- Lower half of a two-part fairing that covers a drone's arm tube where it leaves the hull. It carries no flight load, but is knocked and gripped.
- Datum: x along the tube from the craft's centre, z up from the tube's axis.
- Tube: 25 mm outside, 1 mm wall, with a 2 mm hole in its lower wall at x = 262. The fairing must not turn or creep along it.
- Hull: a flat side at x = 146, not to be touched.
- Upper half: meets this one near z = 0. Its edge is 24 mm from the axis at x = 146.3, 34 at 184 and 15.7 at 276. It has pilot holes for 2.2 mm tapping screws at (182, ±19) and (222, ±17.5), driven from below.
- A landing leg lies under some arms, its top at z = −20. Its bracket stands on both sides, from y = ±24.5 outward, as far as x = 157 and up to z = −2, with a 6 mm bevel along its outer top edge.
- Outdoor use; 1,800 a year.

Knocks and 1,800 pieces a year point to moulded PA6-GF30, with 1.5 mm walls and the parting at the belt.

The tube has to be gripped, so this half stops 0.4 mm below the axis. The screws then close the halves on the tube before they close on each other. Two 1 mm ribs, at x = 166 and 202, bear on the tube where the fairing is too wide to touch it. A 1.8 mm peg at x = 262 enters the tube's hole and fixes both angle and position.

The keel is flat at z = −14.2, which leaves 5.8 mm over a leg. The root end starts at x = 146.3, clear of the hull. Screw heads sink into 4.8 mm pockets and bear on a 1.6 mm floor. The mouth is hollowed between points at keel and belt.

The model, in build123d:

```python
"""Socket bottom."""

import math
from functools import cache
from build123d import *

TUBE_D, TUBE_BORE, TUBE_FROM, TUBE_TO = 25, 23, 85, 556
DRAFT = 0.75
PIN_DRAFT = -0.55
LEAN = math.tan(math.radians(DRAFT))
CLEAR = {2.2: 2.5, 3: 3.4, 4: 4.5, 5: 5.5}  # clearance holes
PILOT, PILOT_BOSS, HEAD_ROOM, HEAD_BOSS, HEAD_FLOOR = 1.7, 4.4, 4.8, 7.4, 2  # round a 2.2 tapping screw
HULL_FLAT = 146
SOCKET_WALL, SOCKET_ROOT, SOCKET_MOUTH, SOCKET_SLIT = 1.5, HULL_FLAT + 0.3, 276, 0.4  # the slit lets the screws draw the halves onto the tube
SOCKET_BELT = ((SOCKET_ROOT, 24, 0), (184, 34, 0), (SOCKET_MOUTH, 15.7, 0))
SOCKET_SHOULDER = ((SOCKET_ROOT + 11.5 * LEAN, 11, 11.5), (172, 20, 12), (SOCKET_MOUTH, 9.5, 10.5))
SOCKET_RIDGE = ((SOCKET_ROOT + 15 * LEAN, 0, 15), (172, 0, 19), (SOCKET_MOUTH, 0, 14.8))
SOCKET_KEEL = ((SOCKET_ROOT + 14.2 * LEAN, 12, -14.2), (184, 17, -14.2), (SOCKET_MOUTH, 6.5, -14.2))
SOCKET_SCALLOP, SCALLOP_R = ((268, 0), (260.5, 7), (SOCKET_MOUTH, 14.2)), 4  # the mouth is hollowed between points at ridge and belt
SOCKET_SCREWS, SOCKET_PILOTS, SOCKET_RIBS, RIB_T = [(x, s * y) for x, y in ((182, 19), (222, 17.5)) for s in (1, -1)], (9, 5.5), (166, 202), 1
SOCKET_PEG, SOCKET_PEG_D = 262, 1.8  # it clocks the socket in the tube's wall


def on_axis(point):
    return (point[0], 0, point[2])


def band(lower, upper):
    """The facets between two rows of corners."""
    return [(a, b, d, c) for a, b, c, d in zip(lower, lower[1:], upper, upper[1:])]


def faceted(facets, across, wall=0.0, rim=None):
    """The solid inside flat or ruled facets, which are given for one half and mirrored in coordinate `across`.
    With a wall it is the room inside them, open where a facet lies in the plane `rim`."""
    flip = lambda p: tuple(-v if i == across else v for i, v in enumerate(p))
    facets = [list(dict.fromkeys(f)) for f in [*facets, *([flip(p) for p in f] for f in facets)]]
    corners = {p: [] for f in facets for p in f}
    middle = sum(map(Vector, corners), Vector()) / len(corners)
    for f in facets:
        is_open = rim is not None and all(rim.contains(p) for p in f)
        exact = is_open or any(len({p[i] for p in f}) == 1 for i in range(3))
        for a, p, b in zip(f[-1:] + f, f, f[1:] + f[:1]):
            normal = (Vector(a) - Vector(p)).cross(Vector(b) - Vector(p))
            if normal.length > 1e-6:
                corners[p].append((normal.normalized() * math.copysign(1, normal.dot(Vector(p) - middle)), 0 if is_open else wall, exact))
    moved = {}
    for p, sides in corners.items():
        shift = Vector()
        for _ in range(40 if wall else 0):
            shift += sum((n * (depth - shift.dot(n)) for n, depth, _ in sides), Vector()) / len(sides)
            for n, depth, exact in sides:
                shift += n * (depth - shift.dot(n)) * exact
        moved[p] = Vector(p) - shift
    faces = []
    for f in facets:
        c = [moved[p] for p in f]
        twisted = len(c) == 4 and abs((c[1] - c[0]).cross(c[2] - c[0]).normalized().dot(c[3] - c[0])) > 1e-7
        faces.append(Face.make_surface_from_curves(Edge.make_line(c[0], c[1]), Edge.make_line(c[3], c[2])) if twisted else Face(Wire.make_polygon(c)))
    return Solid(Shell(faces)).fix().clean()


def pins(points, d, z0, z1, draft=0.0):
    """Upright cylinders of diameter d at z0; with a draft they grow toward z1."""
    grown, way = d + 2 * abs(z1 - z0) * math.tan(math.radians(draft)), (0, 0, math.copysign(1, z1 - z0))
    planes = [Plane((x, y, z0), z_dir=way) for x, y in points]
    return [Solid.make_cone(d / 2, grown / 2, abs(z1 - z0), p) if draft else Solid.make_cylinder(d / 2, abs(z1 - z0), p) for p in planes]


def tube_way(x0, x1, play=0.0):
    return Solid.make_cylinder(TUBE_D / 2 + play, x1 - x0, Plane.YZ.offset(x0))


def scallop(corners, side, grown=0.0):
    """What is hollowed out of the mouth of an upper (1) or lower (-1) half; the corners run from its ridge to its belt."""
    (ridge, _), hollow, (mouth, half) = corners
    beyond = mouth + math.copysign(10, mouth - ridge)
    with BuildPart(mode=Mode.PRIVATE) as room:
        with BuildSketch(Plane.XY.offset(-side)) as plan:
            with BuildLine():
                Polyline(*corners, (beyond, half), (beyond, -half), (mouth, -half), (hollow[0], -hollow[1]), close=True)
            make_face()
            fillet([v for v in plan.vertices() if abs(v.X - hollow[0]) < 0.01], SCALLOP_R)
            if grown:
                offset(amount=grown, kind=Kind.INTERSECTION)
        extrude(amount=22, dir=(0, 0, side), taper=-2 * DRAFT)
    return room.part


@cache
def socket_body(side, wall=0.0):
    """The upper (1) or lower (-1) half."""
    rows = [SOCKET_BELT, SOCKET_SHOULDER, SOCKET_RIDGE] if side > 0 else [SOCKET_BELT, SOCKET_KEEL, [on_axis(p) for p in SOCKET_KEEL]]
    ends = [[on_axis(SOCKET_BELT[k]), *(row[k] for row in rows)] for k in (0, -1)]
    body = faceted([*band(rows[0], rows[1]), *band(rows[1], rows[2]), *ends, (ends[0][0], *SOCKET_BELT, ends[1][0])], 1, wall, Plane.XY)
    return body - scallop(SOCKET_SCALLOP, side, wall)


side = -1

with BuildPart() as half:
    with BuildSketch():
        with Locations([(x, 0) for x in SOCKET_RIBS]):
            Rectangle(RIB_T, 80)
    extrude(amount=side * 20, taper=-DRAFT)
    add(pins(SOCKET_SCREWS, PILOT_BOSS if side > 0 else HEAD_BOSS, 0, side * 20, DRAFT))
    add(socket_body(side, SOCKET_WALL / 2), mode=Mode.INTERSECT)
    add(socket_body(side) - socket_body(side, SOCKET_WALL))
    add(tube_way(TUBE_FROM, TUBE_TO), mode=Mode.SUBTRACT)
    if side > 0:
        add(pins(SOCKET_SCREWS[:2], PILOT, 0, SOCKET_PILOTS[0], PIN_DRAFT) + pins(SOCKET_SCREWS[2:], PILOT, 0, SOCKET_PILOTS[1], PIN_DRAFT), mode=Mode.SUBTRACT)
    else:
        add(pins(SOCKET_SCREWS, CLEAR[2.2], 0, -HEAD_FLOOR) + pins(SOCKET_SCREWS, HEAD_ROOM, -HEAD_FLOOR, -20, DRAFT), mode=Mode.SUBTRACT)
        add(pins([(SOCKET_PEG, 0)], SOCKET_PEG_D, -TUBE_BORE / 2, -TUBE_D / 2 - SOCKET_WALL / 2))
        split(bisect_by=Plane.XY.offset(-SOCKET_SLIT), keep=Keep.BOTTOM)

result = half.part
```
